Eighteen of these a year keep small swimming robots up, six to a robot, and each must displace at least 80 mL. It stands on a flat floor between a wall and a guard 35 mm apart, the guard being 62 mm wide, and is held by 18 mm tape that goes over it and down through floor slots about 13 mm either side of its middle. A soft 19 mm rod, 35 mm long, is pressed through its centre, and it lives in fresh water, mud and sun.

Closed-cell foam keeps its lift even when it is cut or scuffed, which a hollow printed float would not. A disc 56 mm across fits behind the 62 mm guard, and at the full 35 mm between wall and guard it displaces about 84 mL with its plug in place.

A flat 25 mm from the centre gives it a foot about 25 mm wide, so it can't roll, and the tape turns down into its slots right at the edges of that foot. The round top lets the tape pull evenly.

It is a 35 mm slice of foam tube, 56 mm across, so the round and the bore need no machining. The 18 mm bore grips the 19 mm rod by compression. One rim is rounded to 3 mm, and a small notch 5 mm deep is cut into that face at the flat.

CAD program (CadQuery, mm):

```python
"""Float, drawn on its side: z = 0 is the face at the wall, z runs to the guard, and +x points down to the floor."""

import cadquery as cq

SOLE = -12  # underside of the floor; heights count from the robot's joint axes
FLOOR_T = 3.5
FLOOR = SOLE + FLOOR_T
FLOAT_D, FLOAT_Z, FLOAT_EDGE = 56, 16.5, 3
FLOAT_T = 35  # gives the reserve that keeps it upright in the water while it bends
NICK_W, NICK_H, NICK_DEPTH, NICK_R = 9, 8, 5, 1
NOODLE_BORE = 18


def noodle(d, flat, length, edge, bore_d):
    """A slice of foam tube on z = 0, with a flat at x = flat and a rounded upper rim."""
    beyond_flat = cq.Workplane("XY").box(d, 2 * d, length, centered=(False, True, False)).translate((flat, 0, 0))
    return (
        cq.Workplane("XY")
        .circle(d / 2)
        .extrude(length)
        .cut(beyond_flat)
        .faces(">Z")
        .edges()
        .fillet(edge)
        .cut(cq.Workplane("XY").circle(bore_d / 2).extrude(length))
    )


flat = FLOAT_Z - FLOOR
nick = (
    cq.Sketch()
    .polygon([(flat, -NICK_W / 2), (flat, NICK_W / 2), (flat - NICK_H, 0), (flat, -NICK_W / 2)])
    .vertices("<X")
    .fillet(NICK_R)
)

result = noodle(FLOAT_D, flat, FLOAT_T, FLOAT_EDGE, NOODLE_BORE).cut(
    cq.Workplane("XY", origin=(0, 0, FLOAT_T - NICK_DEPTH)).placeSketch(nick).extrude(NICK_DEPTH)
)
```
